- Holds a drone's telemetry radio behind a landing leg, away from the power leads.
- Datum: the leg's axis at the clamp; x outward, y to the rear, z up the leg.
- The leg is a 12 mm tube, ± 0.15 mm.
- A separate bar grips the leg from the front. Its two M3 screws come through at x = ±16.5, z = 0, and reach to y = 5.
- The radio is 26 wide, 62 high and 10 mm thick, and weighs 16 g. It is stuck on with tape. Its centre is at x = 4.5, y = 14, z = -16.
- A 16 g whip antenna screws into its underside at x = -4 and hangs down.
- Load: 3 N in a hard landing, and constant vibration.
- Sun and dust; 40 a year.

A clamp half and a mounting plate in one piece, at 40 a year and beside an antenna, point to printed PA12: no mould, and little metal near the whip besides the leg itself.

The radio's front face lies at y = 9, so the plate's rear face does too. The plate is 2.5 mm thick and stays 0.5 mm off the tube, so only the clamp touches the leg. It runs past the radio by 1.5 mm at each side and gives the tape nearly the whole face. A notch in its top edge and a round lobe at its lower inner corner complete the outline.

The clamp half is 44 mm long, 10 high and 6.2 thick, with a 12 mm bore and a thicker middle that joins the plate. Its face stops 0.8 mm short of the leg's middle plane, and the bar's 0.1 mm, so the screws grip the tube before the halves meet. With 0.1 mm at both, a tube of 11.85 mm would leave only 0.05 mm of squeeze, and printing can deepen each half's bore by 0.3 mm, which would leave the holder up to 0.55 mm loose. With 0.9 mm in all, the worst case still has 0.15 mm of squeeze. Holes of 4 mm at ±16.5 take heat-set inserts.

CAD program (build123d, mm):

```python
"""Radio holder."""

from build123d import *

CLEAR = 3.4
INSERT_D = 4
LEG_D = 12
CLAMP_GAP = 0.8  # from the leg's middle plane to this half's face: it grips a thin tube too, before it meets the bar
RADIO_CLAMP = (42, 44, 16.5)
CLAMP_H, CLAMP_T = 10, 6.2
RADIO, RADIO_AT = (26, 10, 62), (4.5, 14, 58)


def clamp_half(clamp, side, boss):
    """Half a clamp round the leg, on the front (side -1) or the back (1), boss thick in its middle."""
    _, length, screws = clamp
    with BuildPart() as half:
        with BuildSketch(Plane.XZ.offset(-side * CLAMP_GAP)):
            SlotOverall(length, CLAMP_H)
        extrude(amount=-side * CLAMP_T)
        with BuildSketch(Plane.XY.offset(-CLAMP_H / 2)):
            Polygon((-9, side * CLAMP_GAP), (9, side * CLAMP_GAP), (9, side * CLAMP_T), (5, side * boss), (-5, side * boss), (-9, side * CLAMP_T), align=None)
        extrude(amount=CLAMP_H, dir=(0, 0, 1))
        Hole(LEG_D / 2)
        with Locations(*[Pos(s * screws, 0, 0) * Rot(90, 0, 0) for s in (-1, 1)]):
            Hole((CLEAR if side < 0 else INSERT_D) / 2)
    return half.part


RADIO_BACK = RADIO_AT[1] - RADIO[1] / 2

half = clamp_half(RADIO_CLAMP, 1, RADIO_BACK)
with BuildPart() as holder:
    add(half)
    with BuildSketch(Plane.XZ.offset(-RADIO_BACK)) as plate:
        Polygon((-10, 19), (-2, 19), (-2, 13), (8, 13), (8, 21), (19, 21), (19, -46), (9, -57), (-10, -57), align=None)
        fillet(plate.vertices(), 3)
        with Locations((-7, -47)):
            Circle(10)
    extrude(amount=RADIO_BACK - LEG_D / 2 - 0.5)

result = holder.part
```
